A dust bin 250 mm across stands on this tray, which two cams raise by 8 mm to press the bin against a foam seal. From the bin's axis, with x toward the door: the cams push up at x = ±76.5, each 12 mm wide, on the line y = 0. When lowered, the tray rests on two bars at x = ±60 that run along y. Four upright 10 mm pins at x = ±60, y = ±136 guide it. Guide bars 20 mm wide lie on top, along y = ±136 and x = −135, each held by M5 screws 90 mm to either side of its middle. The bin slides in over a door sill 0.5 mm below the lowered tray's top. Bin, dust and seal load it with about 300 N. Forty a year.

Grit will be dragged across it at every emptying, so the tray is 304 sheet, laser-cut with one fold.

The cams carry it along its middle line, and the bin's edge bends both halves down. Half of 300 N acts on average 79 mm out, over a section about 257 mm wide: 150 × 79 / 385 = 31 MPa in 3 mm sheet. That is low enough to do without ribs, which would foul the bars below.

It is 292 mm wide, so that it reaches under the whole of the side guide bars. At the back it ends flush with the rear one. Six M5 threads in the sheet hold the bars.

The pin holes are 10.6 mm, loose enough to slide in dust. Toward the door an 18 mm lip dips by 12°, nearly 4 mm, so the bin's edge rides up from the sill and does not catch on the sheet.

The model, in build123d:

```python
"""Bin tray. Its lip, toward the door, leads the bin on."""

from math import cos, radians, sin
from build123d import *

SIDES = (1, -1)  # left, right
DRUM_D = 250
RUNNER = (20, 292, 30)
RUNNER_X = 60
RUNNER_SCREW_Y = 75
BIN_TRAY_T = 3
BIN_TRAY_EDGE = 112
BIN_TRAY_LIP = (18, 12)
TRAY_GUIDE, TRAY_GUIDE_SCREW, PIN_HOLE = (220, 20, 25), 90, 10.6
TRAY_GUIDE_Y, BACK_GUIDE_X = (DRUM_D + TRAY_GUIDE[1]) / 2 + 1, -(DRUM_D + TRAY_GUIDE[1]) / 2


def circles(points, d, plane=Plane.XY):
    with BuildSketch(plane) as sketch:
        with Locations(*points):
            Circle(d / 2)
    return sketch.sketch


def holes(points, d, plane=Plane.XY, depth=30):
    """Holes square to the plane, reaching depth to either side of it."""
    extrude(circles(points, d, plane), depth, both=True, mode=Mode.SUBTRACT)


def bent_strip(middle, t, r, plane=Plane.YZ):
    """The section of a strip t thick along the corners of its middle line, bent to the inner radius r, or to a list of radii."""
    line = [Vector(*p) for p in middle]
    ways = [(b - a).normalized() for a, b in zip(line, line[1:])]
    pairs = list(zip([ways[0], *ways], [*ways, ways[-1]]))
    shifts = [Vector(-a.Y - b.Y, a.X + b.X) * (t / 2 / (1 + a.dot(b))) for a, b in pairs]
    with BuildSketch(plane) as sketch:
        with BuildLine():
            Polyline(*[p + s for p, s in zip(line, shifts)], *[p - s for p, s in zip(line[::-1], shifts[::-1])], close=True)
        make_face()
        for point, shift, (a, b), inner in zip(line[1:-1], shifts[1:], pairs[1:], r if isinstance(r, list) else [r] * len(line)):
            inward = shift if a.cross(b).Z > 0 else -shift
            fillet(sketch.vertices().sort_by_distance(point + inward)[0], inner)
            fillet(sketch.vertices().sort_by_distance(point - inward)[0], inner + t)
    return sketch.sketch


def plan(places, points=((0, 0),)):
    """Points of several places, as seen from above."""
    return [tuple((place * Pos(*p)).position)[:2] for place in places for p in points]


RUNNER_BOLTS, GUIDE_PINS = ([(k * RUNNER_X, s * y) for k in (-1, 1) for s in SIDES] for y in (RUNNER_SCREW_Y, TRAY_GUIDE_Y))
TRAY_GUIDES = [Pos(0, s * TRAY_GUIDE_Y) for s in SIDES] + [Pos(BACK_GUIDE_X, 0) * Rot(0, 0, 90)]
TRAY_GUIDE_BOLTS = plan(TRAY_GUIDES, [(s * TRAY_GUIDE_SCREW, 0) for s in SIDES])

(lip, slope), middle, half = BIN_TRAY_LIP, BIN_TRAY_T / 2, RUNNER[1] / 2
line = [(BACK_GUIDE_X - TRAY_GUIDE[1] / 2, middle), (BIN_TRAY_EDGE, middle), (BIN_TRAY_EDGE + lip * cos(radians(slope)), middle - lip * sin(radians(slope)))]
with BuildPart() as tray:
    extrude(bent_strip(line, BIN_TRAY_T, BIN_TRAY_T + 1, Plane.XZ), half, both=True)
    holes(GUIDE_PINS, PIN_HOLE)
    holes(TRAY_GUIDE_BOLTS, 5)

result = tray.part
```
